This shell closes a target drone's body from below; the drone lands on its belly. Stations run forward from the propeller bolts, heights from the chine plane, where the upper shell meets it.

- Chine: 336 mm wide from station 118 to 2150, then running in to the nose tip at 2700.
- Inside: two keel webs, 19 mm either side of the middle, bottom edges 26.3 mm below the chine as far as 1780, top edges 10 mm above it. A keel 12 mm thick lies on the shell between them as far as 1776, and frames and skid blocks cross the gap.
- Outside: a 60 mm wear strip, M4 screws every 155 mm from 150 to 1080. A skid seat 69 mm down at 2250, M4 screws at ±60 and ±160.
- Four 14 mm launch bushes, 25 mm apart from 1271.5.
- 25 mm louvres at 310 and 1135, 62 mm to port; an M8 vent at 1620, 70 mm to port.

Bulkheads with front faces at 277, 1108.5 and 1773 make three bays. Each must drain with the nose 9° up. Expect petrol drips. 300 a year.

The shell is long, shallow and open on top, and petrol drips on it. I form it from PET sheet, which petrol does not attack, with a 1.7 mm wall. At 300 a year one forming tool is easily justified.

It is 28 mm deep outside, so the keel webs land on its inner face, and it swells to 69 mm at the skid. The middle 74 mm is flat, which seats the 60 mm wear strip fully. The sides slope outward to the chine, so the shell lifts off its tool.

The holes are drilled after forming. Screws get 4.5 mm. The launch bushes get 15 mm, so they pass through without loading the skin. Nose up, liquid gathers at the back of each bay, so a pair of 5 mm drains sits 7 to 10 mm ahead of each bulkhead.

These drains serve only the space outboard of the keel webs. Between plain webs, petrol would be trapped ahead of the bulkheads and frames, up to 24 mm deep over the keel and 36 mm or more ahead of it. So I ask the webs' designer for openings in both webs, cut before they are bonded in and centred 6 mm ahead of whatever crosses the gap:

- Over the keel, a 5 mm hole ahead of every bulkhead and frame, its lower edge level with the keel's top, 14.3 mm below the chine.
- Further forward, where the webs stand on the shell, a half-round notch of 5 mm radius in the bottom edge, ahead of the keel's front end at 1776, the frame and every skid block. The one at 1776 also serves the bulkhead at 1773. The adhesive must be kept out of these notches.

The liquid then runs out through the webs, aft through the frames' limber holes and down the drains. With the nose 9° up, no more than 6 × tan 9° = 1 mm stays in the gap against a frame. Until both webs have these openings, petrol stays trapped between them and the bays do not drain as they must. The model below has only the shell.

The model, in CadQuery:

```python
"""Belly shell."""

import math
import cadquery as cq

BODY_AFT = 118
NOSE_TIP = 2700
HALF_WIDTH, BELLY_DEPTH, CHIN_DEPTH = 168, 28, 69
NOSE_START, CHIN_START, CHIN_X = 2150, 1780, 2250
PLAN_LINE = [[(NOSE_START, HALF_WIDTH), (2360, HALF_WIDTH), (2620, 100), (NOSE_TIP, 8)]]
KEEL_LINE = [[(CHIN_START, BELLY_DEPTH), (2020, BELLY_DEPTH), (2110, CHIN_DEPTH), (CHIN_X, CHIN_DEPTH)],
             [(CHIN_X, CHIN_DEPTH), (2400, CHIN_DEPTH), (2600, 25), (NOSE_TIP, 4)]]
# from the chine to the middle, in shares of width and height
SECTION = [(1, 0), (0.93, 0.45), (0.62, 1), (0.22, 1)]  # flat underneath, to land on
BODY_WALL = 1.7
SKIRT = 10  # how far the room inside a skin runs on past its rim
RIM = 0.08
FIREWALL_X = 265
WING_FRAME_T, WING_FRAME_X = 9, (1104, 1396)
DRAIN_X = (FIREWALL_X + 22, WING_FRAME_X[0] + 12, CHIN_START)
DRAIN_Y = 36
DRAIN_D = 5
FITTING_L = 150
FITTING_X = WING_FRAME_X[1] - WING_FRAME_T / 2 - FITTING_L  # its aft face
FITTING_BOLTS = (30, 55, 80, 105)
BUSH_D = 14
STRIP_SCREW_X = [150 + 155 * k for k in range(7)]
SKID_SCREW_X = [CHIN_X + x for x in (-160, -60, 60, 160)]
VENT_AT = (1620, 70)
AIR_OUTLET_AT = [(310, 62), (1135, 62)]
LOUVRE_D = 25
NIPPLE_HOLE = 8
CLEARANCE = {3: 3.4, 4: 4.5, 5: 5.5, 6: 6.6}


def bezier(curve, t):
    weights = ((1 - t) ** 3, 3 * t * (1 - t) ** 2, 3 * t * t * (1 - t), t ** 3)
    return cq.Vector(*(sum(w * p[i] for w, p in zip(weights, curve)) for i in (0, 1)))


def heading(curve, t):
    return (bezier(curve, t + 1e-5) - bezier(curve, t - 1e-5)).normalized()


def left_of(curve, t):
    return cq.Vector(0, 0, 1).cross(heading(curve, t))


def where(curve, value, axis=0):
    """The parameter at which a rising curve reaches this value."""
    low, high = 0, 1
    for _ in range(36):
        middle = (low + high) / 2
        low, high = (middle, high) if bezier(curve, middle).toTuple()[axis] < value else (low, middle)
    return low


def height(line, x):
    curve = next((c for c in line if x <= c[3][0]), line[-1])
    return bezier(curve, where(curve, x)).y


def parallel(curve, by):
    """The curve that runs to the left of this one, by so much at its start, middle and end."""
    a, middle, b = (bezier(curve, t) + left_of(curve, t) * d for t, d in zip((0, 0.5, 1), by))
    u, v, rest = heading(curve, 0), heading(curve, 1) * -1, (middle - (a + b) * 0.5) * (8 / 3)
    handles = a + u * (rest.cross(v).z / u.cross(v).z), b + v * (u.cross(rest).z / u.cross(v).z)
    return [(p.x, p.y) for p in (a, *handles, b)]


def body_curve(x, wall=0):
    """The port side of the belly at station x, so far under the skin's outside."""
    def outside(station):
        w, h = height(PLAN_LINE, station), height(KEEL_LINE, station)
        return [(w * y, h * z) for y, z in SECTION]
    curve, behind = outside(x), outside(x - 1)
    if wall:
        curve = parallel(curve, [wall * math.hypot(1, left_of(curve, t).dot(bezier(curve, t) - bezier(behind, t))) for t in (0, 0.5, 1)])
    return [(y, -z) for y, z in curve]


def body_section(x, wall=0):
    port = body_curve(x, wall)
    starboard = [(-y, z) for y, z in port]
    section = (
        cq.Workplane("YZ", origin=(x, 0, 0))
        .bezier(port)
        .lineTo(*starboard[3])
        .bezier(starboard[::-1])
    )
    if wall:
        foot = bezier(port, 0) - heading(port, 0) * SKIRT
        section = section.lineTo(-foot.x, foot.y).lineTo(foot.x, foot.y)
    return section.close().val()


def hull(wall=0):
    """The belly as a solid; with a wall, the room inside it."""
    start, end = CHIN_START, NOSE_TIP - wall
    count = round((NOSE_TIP - start) / 35)
    sections = [body_section(start + (end - start) * k / count, wall) for k in range(count + 1)]
    aft = sections[0].moved(cq.Location((BODY_AFT - start - (SKIRT if wall else 0), 0, 0)))
    nose = cq.Workplane(obj=cq.Solid.makeLoft(sections))
    return nose.union(cq.Workplane(obj=cq.Solid.makeLoft([aft, sections[0]], True)))


def on_keel(x):
    """A place under the belly, its z axis square to the skin."""
    slope = (height(KEEL_LINE, x + 1) - height(KEEL_LINE, x - 1)) / 2
    return cq.Plane((x, 0, -height(KEEL_LINE, x)), (1, 0, -slope), (-slope, 0, -1))


def on_belly(x, y):
    """A place under the belly's straight part, to port, its z axis square to the skin."""
    curve = body_curve(x)
    t = where([(-u, z) for u, z in curve], -y)
    point, out = bezier(curve, t), left_of(curve, t)
    return cq.Plane((x, point.x, point.y), (1, 0, 0), (0, out.x, out.y))


VENT = on_belly(*VENT_AT)
AIR_OUTLETS = [on_belly(*at) for at in AIR_OUTLET_AT]
DRAINS = [cq.Plane((x, side * DRAIN_Y, -BELLY_DEPTH), (1, 0, 0), (0, 0, -1)) for x in DRAIN_X for side in (1, -1)]
BELLY_HOLES = [*((on_keel(x), CLEARANCE[4]) for x in STRIP_SCREW_X + SKID_SCREW_X),
               *((on_keel(FITTING_X + x), BUSH_D + 1) for x in FITTING_BOLTS),
               *((p, DRAIN_D) for p in DRAINS), *((p, LOUVRE_D) for p in AIR_OUTLETS), (VENT, NIPPLE_HOLE)]

shell = hull().cut(hull(BODY_WALL))

# the skin ends at its rim
above_rim = cq.Workplane("XY", origin=(0, 0, -RIM)).rect(3 * NOSE_TIP, 4 * HALF_WIDTH).extrude(2 * SKIRT)
shell = shell.cut(above_rim)

for place, d in BELLY_HOLES:
    shell = shell.cut(cq.Workplane(place).circle(d / 2).extrude(2 * BODY_WALL, both=True))

result = shell
```
